At the tail of a small quadcopter, two posts hold the top plate 23 mm above the rear deck. Please design the post; we need 6,000 a year.

An M3 screw enters each end on the post's axis: from below it reaches 6 mm into the post, from above 5.5 mm. A soft antenna bracket slides over the full length of the post. Its sleeve can be 7.3 mm across outside at most and needs a wall of at least 1.3 mm; its bore will follow your diameter.

In a hard landing the battery on the top plate can put 125 N on one post, along it or sideways at its top. Outdoor use, dry. Every gram counts.

The sleeve sets the diameter: 7.3 less two walls of 1.35 mm leaves 4.6 mm. An M3 thread in that leaves a wall of only 0.8 mm, so the material has to be strong. Taken as a cantilever, the post sees 125 x 23 = 2,875 N mm. The tapped section has a modulus of 7.8 mm³, which gives about 370 MPa. Aluminium 7075-T6 yields near 500 MPa and weighs a third of steel.

It is turned from bar, 23 mm long, plain along its whole length so that the bracket slides on. Both ends are tapped M3, 8 mm deep, which clears the longer screw by 2 mm and leaves 7 mm solid in the middle. A small chamfer, 0.2 x 0.3 mm, leads the sleeve on at either end. The post is the same both ways up, so it cannot be fitted wrongly. Black anodising protects it.

CAD program (build123d, mm):

```python
"""Tail standoff."""

import math
from build123d import *

STANDOFF_H = 23
TAIL_POST_D = 4.6
POST_TAP = 8


def outline(corners, radius=0.0):
    """A face from corners (x, y) or (x, y, radius); a radius shrinks where its edges are too short for it."""
    points = [Vector(*c[:2]) for c in corners]
    count = len(points)
    ways = [(points[(i + 1) % count] - points[i]).normalized() for i in range(count)]
    turns = [math.acos(max(-1, min(1, ways[i - 1].dot(ways[i])))) for i in range(count)]
    wish = [(c[2] if len(c) > 2 else radius) * math.tan(t / 2) if t > 1e-3 else 0 for c, t in zip(corners, turns)]
    room = [min(1, (points[(i + 1) % count] - points[i]).length / max(wish[i] + wish[(i + 1) % count], 1e-9)) for i in range(count)]
    reach = [wish[i] * min(room[i - 1], room[i]) for i in range(count)]
    edges = []
    for i in range(count):
        start, end = points[i] - ways[i - 1] * reach[i], points[i] + ways[i] * reach[i]
        if reach[i]:
            edges.append(Edge.make_tangent_arc(start, ways[i - 1], end))
        onward = points[(i + 1) % count] - ways[i] * reach[(i + 1) % count]
        if (onward - end).length > 1e-6:
            edges.append(Edge.make_line(end, onward))
    face = Face(Wire(edges))
    return face if face.normal_at().Z > 0 else -face


def section(corners):
    """A half section (radius, z), ready to be revolved about z."""
    return Plane.XZ * outline(corners)


TAIL_POST_FLANK = [(TAIL_POST_D / 2 - 0.2, 0), (TAIL_POST_D / 2, 0.3)]
flank = TAIL_POST_FLANK

with BuildPart() as part:
    revolve(section([(0, 0), *flank, *[(r, STANDOFF_H - z) for r, z in flank[::-1]], (0, STANDOFF_H)]), Axis.Z)
    with Locations(Location((0, 0, STANDOFF_H)), Rot(180, 0, 0)):
        Hole(3 / 2, POST_TAP)

result = part.part
```
